- Job: the running track on one side of a 1.1 kg toy bulldozer, on classroom floors.
- It runs round two sprockets in one plane, axles 96 mm apart. Both are cut for 3.4 mm rollers at 9 mm pitch.
- Driver: 15 teeth, a flat plate 1.5 mm thick.
- Idler: 12 teeth, 1.8 mm wide at the pitch circle and thinner at the tip, on a rim 27.2 mm across and 10.5 wide.
- Room from the sprockets' plane: 13.8 mm inward to bolt heads, 16 mm outward to a swinging arm.
- Peak pull 11.6 N. There is no tensioner.
- Pupils fit it by hand. Neither they nor the works have time to join links.
- Volume: 20,000 a year.

With no time to join links, the track is one endless moulding in TPU of 55 Shore D. Thirty-five links of 9 mm leave about 1.3 mm of slack on these axles.

A web 0.7 mm thick, 1.6 long and 7 wide bends in the middle of each roller. At peak pull it carries 11.6 / (7 x 0.7) = 2.4 MPa. On the idler each web turns 30°, a surface strain of 0.524 x 0.35 / 1.6 = 11 %, which suits TPU.

The sprocket's tooth stands in a 2.2 mm pocket, 0.2 mm clear of the idler's tooth on each side. A cheek guards one side above the pitch line, and a guide bar the other side below it. Neither hides the other, so two drums can form the pockets and draw out sideways. An outer ring forms the tread, and the loop then folds inward off it.

The shoes are 24 mm wide, within the room on both sides, with a zigzag 0.3 mm high.

The model, in FreeCAD:

```python
"""Main track."""

import math

import FreeCAD as App
import Part
from FreeCAD import Vector

PITCH = 12  # between the holes of frames and pillars
ROOT_R = 0.7  # of the guide bar's lower corners
LINK_PITCH = 9
MAIN_LINKS = 35
ROLLER_D, KNUCKLE_END = 3.4, (2.2, 0.3)
CHAIN_W, CHAIN_INSIDE, CHAIN_TOP = 7, 2.2, 3.3
HINGE_T, HINGE_L = 0.7, 1.6  # of the web that bends in the middle of each roller
POCKET_ANGLE = 22  # of the walls before and behind a tooth
CHEEK_LOW, GUIDE_TOP, GUIDE_LOW = 0, -0.2, -2.1  # the guide bar lies wholly below the cheek opposite
SHOE_W, SHOE_L, SHOE_T = 24, 6.6, 1.4
TREAD_H, TREAD_W, TREAD_SWING, TREAD_STEP = 0.3, 0.9, 2.1, SHOE_W / 6
LARGE_TEETH, SMALL_TEETH = 15, 12
REAR_AXLE_Y = 8 * PITCH


def polar(r, degrees):
    return r * math.cos(math.radians(degrees)), r * math.sin(math.radians(degrees))


def bearing(a, b):
    """Direction from a to b in degrees."""
    return math.degrees(math.atan2(b[1] - a[1], b[0] - a[0]))


def pitch_radius(teeth):
    return LINK_PITCH / 2 / math.sin(math.pi / teeth)


def prism(points, direction):
    return Part.Face(Part.makePolygon(points + points[:1])).extrude(direction)


def track_link():
    """One link of a track, from roller to roller: x runs across it, and z outward from the pitch line. A sprocket's tooth stands in its pocket, between the cheek and the guide bar."""
    half, zigzag = SHOE_L / 2, [(k * TREAD_STEP, TREAD_SWING if k % 2 else -TREAD_SWING) for k in range(-3, 4)]
    root, side = (LINK_PITCH - HINGE_L) / 2, (CHAIN_W - CHAIN_INSIDE) / 2
    foot = root - (root - half) * (-GUIDE_LOW - HINGE_T / 2) / (CHAIN_TOP - HINGE_T / 2)  # the notches over and under a web open alike
    end = [(half, CHAIN_TOP), (root, HINGE_T / 2), (root, -HINGE_T / 2), (foot, GUIDE_LOW)]
    across = Vector(CHAIN_W, 0, 0)
    outline = prism([Vector(-CHAIN_W / 2, y, z) for y, z in [(-y, z) for y, z in end] + end[::-1]], across)
    corners = [e for e in outline.Edges if e.BoundBox.ZMax < GUIDE_LOW + 0.01 and e.BoundBox.YLength < 0.01]
    outline = outline.makeFillet(ROOT_R, corners)

    y, z = polar(ROLLER_D / 2, 180 + POCKET_ANGLE)
    flank = [(LINK_PITCH / 2 + y, z), (LINK_PITCH / 2 + y - (CHAIN_TOP - z) * math.tan(math.radians(POCKET_ANGLE)), CHAIN_TOP)]
    y, z = polar(ROLLER_D / 2, 225 + POCKET_ANGLE / 2)
    low, high = [Vector(-CHAIN_W / 2, *p) for p in flank]
    middle = Vector(-CHAIN_W / 2, LINK_PITCH / 2 + y, z)
    bottom = Vector(-CHAIN_W / 2, LINK_PITCH / 2, -ROLLER_D / 2)
    top = Vector(-CHAIN_W / 2, LINK_PITCH / 2, CHAIN_TOP)
    wall = Part.Face(Part.Wire([  # each ends in half a roller, on which the teeth bear
        Part.LineSegment(high, low).toShape(),
        Part.Arc(low, middle, bottom).toShape(),
        Part.LineSegment(bottom, top).toShape(),
        Part.LineSegment(top, high).toShape(),
    ])).extrude(across)

    # The pocket is open to -x above the guide bar and to +x below the cheek, so that both halves of the mould draw straight out of it
    cheek = Part.makeBox(side, LINK_PITCH, CHAIN_TOP - CHEEK_LOW, Vector(CHAIN_INSIDE / 2, -LINK_PITCH / 2, CHEEK_LOW))
    guide = Part.makeBox(side, LINK_PITCH, GUIDE_TOP - GUIDE_LOW, Vector(-CHAIN_W / 2, -LINK_PITCH / 2, GUIDE_LOW))
    body = wall.multiFuse([wall.mirror(Vector(0, 0, 0), Vector(0, 1, 0)), cheek, guide]).common(outline)

    knuckle = Part.makeCone(KNUCKLE_END[0] / 2, KNUCKLE_END[0] / 2 - KNUCKLE_END[1], KNUCKLE_END[1],
                            Vector(CHAIN_W / 2, 0, (CHEEK_LOW + CHAIN_TOP) / 2), Vector(1, 0, 0))
    shoe = Part.makeBox(SHOE_W, SHOE_L, SHOE_T, Vector(-SHOE_W / 2, -SHOE_L / 2, CHAIN_TOP))
    tread = prism([Vector(x, y - TREAD_W / 2, CHAIN_TOP + SHOE_T) for x, y in zigzag]
                  + [Vector(x, y + TREAD_W / 2, CHAIN_TOP + SHOE_T) for x, y in zigzag[::-1]], Vector(0, 0, TREAD_H))
    return body.multiFuse([knuckle, shoe, tread]).removeSplitter()


def chain_pins(span, links, tooth, droop=0.0):
    """The rollers (y, z) of a track round the large sprocket, which has a tooth at that angle, and the small one at y = span. The lower run droops, and the upper one sags by what slack is left."""
    large, small, way = pitch_radius(LARGE_TEETH), pitch_radius(SMALL_TEETH), math.copysign(1, span)
    span, tooth = abs(span), tooth if span > 0 else 180 - tooth
    slope = math.asin((large - small) / span)
    run, leave = span * math.cos(slope), math.pi / 2 - slope
    on = lambda centre, r, a: (centre + r * math.cos(a), r * math.sin(a))
    between = lambda a, b, share, sag: (a[0] + (b[0] - a[0]) * share, a[1] + (b[1] - a[1]) * share - sag * math.sin(math.pi * share) ** 2)
    wraps = large * (2 * math.pi - 2 * leave), small * 2 * leave
    whole = sum(wraps) + 2 * run

    def point(s, sag):
        s %= whole
        if s < wraps[0]:
            return on(0, large, leave + s / large)
        if s < wraps[0] + run:
            return between(on(0, large, -leave), on(span, small, -leave), (s - wraps[0]) / run, droop)
        if s < whole - run:
            return on(span, small, (s - wraps[0] - run) / small - leave)
        return between(on(span, small, leave), on(0, large, leave), (s - whole + run) / run, sag)

    def solve(too_small, low, high):
        for _ in range(28):
            mid = (low + high) / 2
            low, high = (mid, high) if too_small(mid) else (low, mid)
        return mid

    def walk(sag):
        step = 360 / LARGE_TEETH
        stations = [large * (math.radians(180 + (tooth + step / 2 - 180) % step) - leave)]
        for _ in range(links):
            last = stations[-1]
            stations.append(solve(lambda s: math.dist(point(s, sag), point(last, sag)) < LINK_PITCH, last, last + 1.3 * LINK_PITCH))
        return stations

    sag = solve(lambda sag: (s := walk(sag))[-1] - s[0] > whole, 0, 12)
    return [(way * y, z) for y, z in (point(s, sag) for s in walk(sag)[:-1])][::int(way)]


def link_places(pins):
    """The middle of each link; its +y end meets the link before it."""
    to_middle = App.Placement(Vector(0, LINK_PITCH / 2, 0), App.Rotation())
    return [App.Placement(Vector(0, *pin), App.Rotation(Vector(1, 0, 0), bearing(pin, pins[k - 1]))) * to_middle for k, pin in enumerate(pins)]


LEAN = math.degrees(math.asin((pitch_radius(LARGE_TEETH) - pitch_radius(SMALL_TEETH)) / REAR_AXLE_Y))
AXLE_TURN = LEAN - 90  # one tooth of the driver points straight at the floor
MAIN_PINS = chain_pins(REAR_AXLE_Y, MAIN_LINKS, AXLE_TURN)

link, links, root = track_link(), link_places(MAIN_PINS), (LINK_PITCH - HINGE_L) / 2
loop = []
for k, place in enumerate(links):
    ends = [on.multVec(Vector(-CHAIN_W / 2, way * root, up * way * HINGE_T / 2)) for on, way in ((place, 1), (links[k - 1], -1)) for up in (1, -1)]
    loop.append(prism(ends, Vector(CHAIN_W, 0, 0)))
    loop.append(link.transformed(place.toMatrix()))

result = loop[0].multiFuse(loop[1:]).removeSplitter()
Part.show(result)
```
